This is the front side of a welding table, and a clamping face in its own right. The datum is the middle of the table's side, which measures 2000 x 200; y points up.

The table's 25 mm top plate covers the uppermost 25 mm. The end sides, 25 thick, butt against the back at both ends. Legs stand 52 mm in from each end.

Clamping bolts grip 25 mm, in bores of 28.00 to 28.05 with 31 mm chamfers at both ends. Rows at y = ±50 run from x = -950 to 950 by 100, and a row at y = 0 runs from -900 to 900. Positions hold within 0.05.

A nameplate of 140 x 44 x 0.91 goes in the middle and must stay below the face. Half of a 1600 kg load acts at mid-length. 300 a year, in spatter and damp.

Under the top plate 175 mm of height is left, and the bolts set the thickness at 25. As a beam on its own, between legs 1896 mm apart, it sees most stress at the paired holes beside the middle: 3.5 kNm over 77,600 mm³, about 45 MPa. S355 carries that easily and welds well.

The blank is flame cut with stock on the outer face. It is faced and bored after welding and stress relieving, because the seams would pull finished holes off pitch, and then nitrided. Bevels along the upper edge and at the back of both ends leave vees 2 mm deep, so weld remains after the seams are milled flush.

There are 59 bores. The pocket is 142 x 46 and 1.2 deep, with 1 mm around the nameplate and 0.29 over its thickness for glue. Being in the middle, the nameplate covers one bore. I accept that loss.

The model, in CadQuery:

```python
"""Front apron."""

import cadquery as cq

LENGTH = 2000
DEPTH = 200
PLATE = 25  # plate and aprons: the grip of a system 28 clamping bolt
GRID, BORE = 100, 28  # weld table system 28
MOUTH = 31  # chamfer at both ends of each bore; the clamping bolt locks on the inner one
VEE_DEPTH, VEE_W = 2, 1.2  # what milling leaves of each flank of a seam's vee; the weld that fills it flush is left out
APRON_H = DEPTH - PLATE
TAG_L = 140
TAG_H = 44
POCKET_GAP, POCKET_R, POCKET_DEPTH = 1, 3, 1.2  # sinks the nameplate and its glue under the clamping face


def row(count):
    """Centred places at the grid's pitch."""
    return [(i - (count - 1) / 2) * GRID for i in range(count)]


def five_hole_pattern(length, width):
    """Holes in the middle of each grid square and at each crossing."""
    nx, ny = length // GRID, width // GRID
    return [(x, y) for less in (0, 1) for y in row(ny - less) for x in row(nx - less)]


def fixture_bore():
    """A system 28 bore through a wall that hangs under z = 0."""
    r, c = BORE / 2, (MOUTH - BORE) / 2
    return (
        cq.Workplane("XZ")
        .polyline([(0, 0), (0, -PLATE), (r + c, -PLATE), (r, c - PLATE), (r, -c), (r + c, 0)])
        .close()
        .revolve(360, (0, 0, 0), (0, 1, 0))
    )


def make_long_apron():
    """Lies face up, with the origin in the middle of the table's side and +y toward the top."""
    end, top = LENGTH / 2, DEPTH / 2 - PLATE
    bottom = top - APRON_H

    # cross-section, with the vee flank along the top of the face
    section = (
        cq.Workplane("YZ")
        .polyline([(bottom, -PLATE), (top, -PLATE), (top, -VEE_DEPTH), (top - VEE_W, 0), (bottom, 0)])
        .close()
        .extrude(LENGTH / 2, both=True)
    )
    # outline from above, with the vee flanks at both ends of the back
    outline = (
        cq.Workplane("XZ", origin=(0, top, 0))
        .polyline([
            (-end, 0),
            (-end, VEE_W - PLATE),
            (VEE_DEPTH - end, -PLATE),
            (end - VEE_DEPTH, -PLATE),
            (end, VEE_W - PLATE),
            (end, 0),
        ])
        .close()
        .extrude(APRON_H)
    )

    bore = fixture_bore().val()
    bores = (
        cq.Workplane("XY")
        .pushPoints(five_hole_pattern(LENGTH, DEPTH))
        .eachpoint(lambda loc: bore.moved(loc))
    )
    return section.intersect(outline).cut(bores)


pocket = (
    cq.Workplane("XY")
    .rect(TAG_L + 2 * POCKET_GAP, TAG_H + 2 * POCKET_GAP)
    .extrude(-POCKET_DEPTH)
    .edges("|Z")
    .fillet(POCKET_R)
)

result = make_long_apron().cut(pocket)
```
